A deck camera has infrared lamps inside its painted, opaque base. Design the cover that lets their light out on one side; it should look black and keep spray out.

Origin: the base's axis, at its foot. The base is a cone, 59.5 mm in radius at the foot and 46 mm at a height of 22 mm, and the cover should carry on that surface. The base's wall is 5 to 6 mm thick, measured radially. Three lamps shine outward at 42, 90 and 138 degrees round the axis, through 8 mm ports centred 7.5 mm above the foot. The base will get a recess to suit your outline, with 0.2 mm of play at the edges.

Sun, rain and cleaning cloths are all it meets. There are two sides to a camera, so 200 a year.

One piece over all three ports leaves a single edge to seal. It spans 114 degrees, which leaves about 4 mm for glue beyond the outer ports. It runs from 1 to 14 mm above the foot, so at least 2.5 mm of land remains above and below each port.

The outer face continues the base's cone. The piece is 3 mm thick measured radially, which leaves more than 2 mm of the base's wall behind it to glue against.

The material has to look black and still pass infrared, so it is a dyed resin. Printing gives the conical curve directly; at 200 a year a mould for so small a piece isn't worth its cost.

Left bare, printed resin turns brittle in the sun and may crack, which would let spray in to the lamps. The outer face therefore gets a clear, two-part UV-blocking lacquer that passes infrared, before the piece is glued in. The back and the edges are masked, so that the glue holds on bare resin.

The model, in CadQuery:

```python
"""Camera window. Dyed black, and clear to the infrared; the outer face is lacquered against the sun."""

import cadquery as cq

CAMERA_FOOT_R = 59.5
CAMERA_TOP_R = 46
CAMERA_BASE_HEIGHT = 22
WINDOW_ARC, WINDOW_Z, WINDOW_THICK = 114, (1, 14), 3


def camera_cone(z):
    return CAMERA_FOOT_R - (CAMERA_FOOT_R - CAMERA_TOP_R) * z / CAMERA_BASE_HEIGHT


play = 0

low, high, arc = WINDOW_Z[0] - play, WINDOW_Z[1] + play, WINDOW_ARC + 2 * play

result = (
    cq.Workplane("XZ")
    .polyline([
        (camera_cone(low) - WINDOW_THICK, low),
        (camera_cone(low) + 5 * play, low),
        (camera_cone(high) + 5 * play, high),
        (camera_cone(high) - WINDOW_THICK, high),
    ])
    .close()
    .revolve(arc, (0, 0, 0), (0, 1, 0))
    .rotate((0, 0, 0), (0, 0, 1), 90 - arc / 2)
)
```
